- Keeps a rail wheel, and so the whole vehicle, on its track.
- Datum: the wheel's axis and the hub's outer face, to which the flange is clamped.
- Wheel: 115 mm across its tread. The rail's edge stands 2 mm inside the datum face, with 15 mm free depth beside it.
- Hub: four M6 threads on a 61 mm circle. A spigot of 46.94 mm must pass through the middle to centre everything.
- A 74 mm ring clamps it from outside. A chain runs beyond, from 8.9 mm outside the datum face.
- When the wheel is raised, its axis stands 76.5 mm above another track, which must stay at least 10 mm clear.
- Side load: about 1.8 kN at the rim, a tenth of the vehicle's weight, rubbing on steel. Rail joints may be slightly out of line.
- 800 a year.

Steel rubs on steel here, so hardness decides the material: wear plate of 450 HB, which arrives hard and can still be laser-cut and drilled.

A diameter of 130 mm reaches 7.5 mm below the tread and, with the wheel raised, stays 11.5 mm above the other track. The disc is 6 mm thick, which leaves 2.9 mm to the chain.

The rail pushes the rim outward, over the edge of the 74 mm clamping ring. 1.8 kN on a lever of about 23 mm, spread at 45 degrees, gives some 150 MPa, far below what this steel bears.

The rim's edge toward the rail has a 4.5 mm bevel, which eases the wheel past a joint that is out of line. The flat face above it still guides for 3 mm.

The 47.3 mm hole clears the spigot, and four 6.6 mm holes pass the screws.

CAD program (OpenSCAD, mm):

```openscad
// Wheel flange. Runs beside the aisle rail, and keeps the vehicle on it.
// Drawn from its outer face: z = 0 lies against the clamping ring, and the bevelled face at z = 6 against the hub.

$fn = 192;

CLEAR_6 = 6.6;
AISLE_BEARING_OUTSIDE = 47;  // 6005
FLANGE_D = 130;
FLANGE_T = 6;
FLANGE_BEVEL = 4.5;
RING_BOLTS = 61;
PANEL_PLAY = 0.3;
eps = 0.01;

module bolt_circle(d) {
    for (a = [45 : 90 : 315])
        rotate([0, 0, a])
            translate([d / 2, 0, 0])
                children();
}

module hole(d) {
    translate([0, 0, -eps])
        cylinder(d = d, h = FLANGE_T + 2 * eps);
}

module flange() {
    difference() {
        rotate_extrude()
            polygon([
                [0, 0],
                [FLANGE_D / 2, 0],
                [FLANGE_D / 2, FLANGE_T - FLANGE_BEVEL],
                [FLANGE_D / 2 - FLANGE_BEVEL, FLANGE_T],
                [0, FLANGE_T]
            ]);
        hole(AISLE_BEARING_OUTSIDE + PANEL_PLAY);
        bolt_circle(RING_BOLTS)
            hole(CLEAR_6);
    }
}

flange();
```
